- Carries a track's driving wheel on its shaft. Two in each robot, 80 a year.
- Datum: the wheel's middle plane, on the shaft's axis.
- Shaft: 20 mm, with a round-ended key 6 x 6 x 22 mm centred on the datum and standing 2.5 mm proud.
- A sleeve and an end cap clamp the hub endwise, at 14 mm on each side.
- Wheel: two plastic discs with 50 mm bores and webs 8 mm thick, their inner faces 12 mm apart. Each has four holes for M5x16 screws on a 68 mm circle, and is fitted from its own side.
- The belt's guide lugs pass between the discs, down to a radius of 77 mm.
- Torque: 17 N m steady, 30 N m peak, both ways.
- Wet and muddy.

Everything here is round but the key, so I turn it from aluminium 6061-T6 in two chuckings, broach the keyway and paint it.

A flange 12 mm wide sets the gap between the discs, and a 49.9 mm pilot on each side centres them. The flange is 84 mm across: that leaves 5.5 mm of metal outside the threads, and it stays far inside the guide lugs.

Each screw reaches 8 mm into the flange. Two from opposite sides would meet in 12 mm, so there are eight tapped holes, and the discs use every other one.

The key is the tightest spot. At 30 N m it pushes with 3,000 N on 16 mm of straight flank, 2.5 mm high: 75 MPa, well within what this aluminium bears. The hub is 28 mm long, so that sleeve and cap clamp it and the whole key lies inside.

The model, in build123d:

```python
"""Drive hub."""

import math
from functools import cache
from build123d import *

PLAY = 0.05
LEAD_IN = 0.5
DISC_WEB = 8
DISC_GAP = 12
DISC_PILOT = 50
DISC_CIRCLE = 68
HUB_FLANGE = 84
HUB_HALF = DISC_GAP / 2 + DISC_WEB
WHEEL_BEARING = (20, 42, 12)
ADD = Mode.ADD
CUT = Mode.SUBTRACT
UP = (0, 0, 1)


def polar(r, angle):
    return r * math.cos(math.radians(angle)), r * math.sin(math.radians(angle))


def outline(*corners):
    """A face through corners (x, y); a third number rounds that corner."""
    points, ends = [Vector(c[:2]) for c in corners], []
    for k, (corner, p) in enumerate(zip(corners, points)):
        a, b = (points[k - 1] - p).normalized(), (points[(k + 1) % len(points)] - p).normalized()
        r, half = corner[2] if len(corner) > 2 else 0, math.radians(a.get_angle(b)) / 2
        ends.append((p + a * r / math.tan(half), p + (a + b).normalized() * (r / math.sin(half) - r), p + b * r / math.tan(half)))
    return closed(ends)


def closed(arcs):
    """The face inside arcs (start, middle, end) and the lines between them."""
    edges = []
    for arc, after in zip(arcs, arcs[1:] + arcs[:1]):
        if (arc[2] - arc[0]).length > 1e-5:
            edges.append(Edge.make_three_point_arc(*arc))
        if (after[0] - arc[2]).length > 1e-5:
            edges.append(Edge.make_line(arc[2], after[0]))
    face = Face(Wire(edges))
    return face if face.normal_at().Z > 0 else -face


def rect(x0, x1, y0, y1, r=0):
    return outline((x0, y0, r), (x1, y0, r), (x1, y1, r), (x0, y1, r))


def prism(faces, z0, z1, on=Plane.XY, mode=ADD):
    """Extrudes a face, or several, from z0 to z1 above the plane."""
    extrude([on.offset(z0).location * f for f in (faces if isinstance(faces, list) else [faces])], amount=z1 - z0, dir=on.z_dir, mode=mode)


def turned(*corners, on=Plane.XY, mode=ADD):
    """Revolves corners (diameter, z) about the plane's normal; a third number chamfers that corner."""
    points, section = [Vector(c[0] / 2, 0, c[1]) for c in corners], []
    for k, (corner, p) in enumerate(zip(corners, points)):
        section += [p + (q - p).normalized() * corner[2] for q in (points[k - 1], points[(k + 1) % len(points)])] if len(corner) > 2 else [p]
    revolve(on.location * Face(Wire.make_polygon(section)), Axis(on.origin, on.z_dir), mode=mode)


def seats(points, z=0, out=UP):
    """Places for screws: the head bears at the point, and looks out along the way given."""
    return [Plane((*p, z)[:3], z_dir=out).location for p in points]


def circle_of(d, angles):
    return [polar(d / 2, a) for a in angles]


def drilled(places, d, depth):
    with Locations(*places):
        Cylinder(d / 2, depth, align=(Align.CENTER, Align.CENTER, Align.MAX), mode=CUT)


def keyway(d, key, z0, z1):
    """In a hub, toward +x, to DIN 6885."""
    prism(rect(0, keyway_to(d, key), -key / 2, key / 2), z0, z1, mode=CUT)


def keyway_to(d, key):
    return d / 2 + {2: 1, 3: 1.4, 4: 1.8, 6: 2.8}[key]


HUB_HOLES = circle_of(DISC_CIRCLE, [22.5 + 45 * k for k in range(8)])


def hub_outside():
    pilot, flange = DISC_PILOT - 2 * PLAY, DISC_GAP / 2
    return [(pilot, -HUB_HALF, LEAD_IN), (pilot, -flange), (HUB_FLANGE, -flange, LEAD_IN), (HUB_FLANGE, flange, LEAD_IN), (pilot, flange), (pilot, HUB_HALF, LEAD_IN)]


@cache
def make_drive_hub():
    d = WHEEL_BEARING[0] + 0.02
    with BuildPart() as hub:
        turned(*hub_outside(), (d, HUB_HALF, LEAD_IN), (d, -HUB_HALF, LEAD_IN))
        keyway(WHEEL_BEARING[0], 6, -HUB_HALF, HUB_HALF)
        drilled(seats(HUB_HOLES, DISC_GAP / 2), 5, DISC_GAP)
    return hub.part


result = make_drive_hub()
```
